On a small walking robot of building blocks, the front of each side rail hangs from the deck above it. Design the link between them.

- Upper pin at (0, 0). Lower pin 8 mm forward of it and 32 mm below. Both are horizontal and enter from the same side.
- Each pin has a 4.8 mm shank and a 6 mm collar, 1.7 mm long. The collar's centre lies 4 mm from the link's middle plane. Sprung lips of 5.3 mm open 7.1 mm beyond that centre.
- The deck's side and the rail both start 4.1 mm from the link's middle plane. The other side is free.
- The link's upper end stands in the deck's window. A crossbar of the deck, 7.8 mm high and level with the upper pin, starts 4.1 mm ahead of that pin's axis. The leads of a circuit board end 4.4 mm above the axis.
- Worst load: the robot's whole weight, 2.4 N, along the line between the pins.
- Children fit it by hand, and should be able to use it in other models on an 8 mm grid.
- 20,000 a year.

The two pins are √(8² + 32²) = 33.0 mm apart, which no straight beam on an 8 mm grid can offer. An L can: five holes down and two more forward. The lower pin takes the first hole after the corner; the last one is spare.

The load's line passes 7.8 mm from the corner, so the corner bends with 2.4 x 7.8 = 19 N mm. Through a hole the section has about 45 mm³, which gives 0.4 MPa. ABS carries that easily, so the grid sets the section: 7.4 mm wide and 7.8 mm thick. Round the upper pin that reaches out 3.7 mm, which clears the crossbar by 0.4 mm and the board's leads by 0.7 mm.

Every hole is 4.9 mm, with a recess 0.8 mm deep in both faces. One takes half the collar, the other the lips, and the link works either way round. It is injection moulded, parted in its middle plane with 1° of draft, and its edges are rounded by 0.3 mm for small hands.

The model, in CadQuery:

```python
"""Hanger."""

from math import cos, radians, sin, tan
import cadquery as cq

PITCH = 8
BEAM_W, BEAM_T = 7.4, 7.8
HOLE_D, RECESS_D, RECESS_DEPTH, RECESS_DRAFT = 4.9, 6.2, 0.8, 2
BEAM_DRAFT = 1
EDGE_BLEND = 0.3
DROP, REACH = 4 * PITCH, 2 * PITCH


def pin_hole():
    """A pin hole through one beam's thickness, with the recesses for collar and lip."""
    flare = RECESS_DEPTH * tan(radians(RECESS_DRAFT))
    floor, top = BEAM_T / 2 - RECESS_DEPTH, BEAM_T / 2 + RECESS_DEPTH
    return (
        cq.Workplane("XZ")
        .polyline([
            (0, -top),
            (RECESS_D / 2, -top),
            (RECESS_D / 2 - 2 * flare, -floor),
            (HOLE_D / 2, -floor),
            (HOLE_D / 2, floor),
            (RECESS_D / 2 - 2 * flare, floor),
            (RECESS_D / 2, top),
            (0, top),
        ])
        .close()
        .revolve(360, (0, 0), (0, 1))
    )


def beam():
    """A beam of two straight arms from a hole at the origin, its holes along Z; its faces are plain."""
    r = BEAM_W / 2
    holes = [(0, -PITCH * k) for k in range(5)] + [(PITCH * k, -DROP) for k in (1, 2)]
    cutters = cq.Workplane("XY").pushPoints(holes).eachpoint(pin_hole().val())
    return (
        cq.Workplane("XY")
        .moveTo(r, 0)
        .threePointArc((0, r), (-r, 0))
        .lineTo(-r, -DROP)
        .threePointArc((-r * cos(radians(45)), -DROP - r * sin(radians(45))), (0, -DROP - r))
        .lineTo(REACH, -DROP - r)
        .threePointArc((REACH + r, -DROP), (REACH, -DROP + r))
        .lineTo(r, -DROP + r)
        .close()
        .extrude(BEAM_T / 2, taper=BEAM_DRAFT)
        .faces(">Z")
        .edges()
        .fillet(EDGE_BLEND)
        .mirror("XY", union=True)
        .cut(cutters)
    )


result = beam()
```
